A rubber blade 1 mm thick scrapes dust from a duct's floor while it turns about an upright axis, and this part clamps it to its holder and backs it against the drag, up to 25 N at half its reach if the drive stalls. Measured from the axis, the blade runs from −1 to 39.9 mm and the holder has M2 threads at 5 and 31 mm; measured from the line of those threads, the blade stands 2.2 mm up and 7.4 mm down, the floor lies 6.9 mm below, and the holder's disc 2.4 mm above. The cup's wall, at radius 40.3 mm, must not be touched. Worn blades are changed often, and 200 robots are built a year.

The drag pushes the blade onto this clip, so it must be stiff, and the dust and cleaning call for stainless steel. A flat strip of 304 does both: 40 × 6.1 × 1.5 mm, laser-cut, with no bends.

Between its screws it spans 26 mm. With 25 N in the middle it bows by about 0.03 mm, so the rubber is gripped evenly.

Its lower edge ends 3.9 mm below the screws. That leaves 3.5 mm of rubber free to lean over, and 3 mm of air between steel and floor. The outer end stops at 39 mm, over 1 mm short of the cup's wall. The upper edge is level with the blade's and stays 0.2 mm under the disc.

Two plain 2.4 mm holes clear the M2 screws. Corners of 1 mm radius and tumbling make it safe for fingers.

The part in FreeCAD (millimetres):

```python
"""Scraper clip."""

import FreeCAD as App
import Part
from FreeCAD import Vector

CLEAR = {1.6: 1.8, 2: 2.4, 2.5: 2.9, 3: 3.4, 4: 4.5}
BLADE_X = (-1, 39.9)
BLADE_TOP = 21.6
CLIP_END, CLIP_Z, CLIP_T, CLIP_SCREW_X, CLIP_SCREW_Z = 39, 15.5, 1.5, (5, 31), 19.4


def panel(u0, u1, v0, v1, thickness, radius):
    """A rectangle between its edges."""
    box = Part.makeBox(u1 - u0, v1 - v0, thickness, Vector(u0, v0, 0))
    corners = [e for e in box.Edges if abs(e.CenterOfMass.z - thickness / 2) < 1e-6]
    return box.makeFillet(radius, corners)


clip = panel(BLADE_X[0], CLIP_END, CLIP_Z - CLIP_SCREW_Z, BLADE_TOP - CLIP_SCREW_Z, CLIP_T, 1)
for x in CLIP_SCREW_X:
    clip = clip.cut(Part.makeCylinder(CLEAR[2] / 2, CLIP_T + 2, Vector(x, 0, -1)))

result = clip
Part.show(result)
```
